A drone's arm, a 25 mm tube, slides into a socket with a 25.15 mm bore and must sit there without play, yet come out by hand in the field. The socket's mouth is a nose of 28 mm outside diameter with one slit, 1.5 mm wide and 28 mm deep, and this part squeezes it when a bought M4 x 16 hand lever is turned. Measured back from the mouth, a release button begins at 13 mm and must stay free; a hard landing loads the mouth with 260 N across the tube, and 120 parts are needed a year.

To grip, the nose has to shrink from a 25.15 bore to 25, and the ring must first take up its own 0.15 of play on the nose. Together that is 0.3 on the diameter, or 0.94 mm of circumference, so a 2 mm slit closes with room to spare.

I make the ring 11 mm wide, which leaves 2 mm to the release button. Its wall is 1.9 mm: thin enough to bend round the nose. The lug beside it is 16 mm high, so each jaw is 7 mm thick and stays straight under the lever. One jaw has a 4.5 mm clearance hole and the other is tapped M4, so the lever needs no loose nut that could be lost in the grass.

It is milled from 6061 as a closed ring, then drilled, tapped and slit last. That way the bore is cut round while the ring is still stiff.

The model, in FreeCAD:

```python
"""Collar. z is the bore's axis, with 0 at the middle of the ring's width; the socket's mouth is at z = 5.5."""

import FreeCAD as App
import Part
from FreeCAD import Vector

CLEAR = {2: 2.4, 2.5: 2.9, 3: 3.4, 4: 4.5, 5: 5.5}
CORNER_R = 2.2
SOCKET_NOSE = 28
SOCKET_PLAY = 0.15
COLLAR_D, COLLAR_W, COLLAR_LUG, COLLAR_LUG_H, COLLAR_SCREW, COLLAR_SLIT = 32, 11, 24, 16, 19.5, 2


def drill(shape, d, depth, point, way):
    return shape.cut(Part.makeCylinder(d / 2, depth, point, way))


def slit(shape, width, length):
    """Opens a clamp's eye toward x."""
    return shape.cut(Part.makeBox(length, width, length, Vector(0, -width / 2, -length / 2)))


def collar_body():
    base = Vector(0, 0, -COLLAR_W / 2)
    ring = Part.makeCylinder(COLLAR_D / 2, COLLAR_W, base)
    lug = Part.makeBox(COLLAR_LUG, COLLAR_LUG_H, COLLAR_W, base - Vector(0, COLLAR_LUG_H / 2, 0))
    body = ring.fuse(lug).removeSplitter()

    def upright(low, high):
        return [e for e in body.Edges if e.BoundBox.ZLength > COLLAR_W / 2 and low < e.CenterOfMass.x < high]

    body = body.makeFillet(CORNER_R, upright(0, COLLAR_SCREW))
    body = body.makeFillet(1, upright(COLLAR_LUG - 0.1, COLLAR_LUG + 0.1))
    return body.cut(Part.makeCylinder((SOCKET_NOSE + SOCKET_PLAY) / 2, COLLAR_W, base))


collar = slit(collar_body(), COLLAR_SLIT, COLLAR_LUG)
screw = Vector(COLLAR_SCREW, COLLAR_LUG_H / 2, 0)
collar = drill(collar, CLEAR[4], COLLAR_LUG_H / 2, screw, Vector(0, -1, 0))
collar = drill(collar, 4, COLLAR_LUG_H, screw, Vector(0, -1, 0))

result = collar
Part.show(result)
```
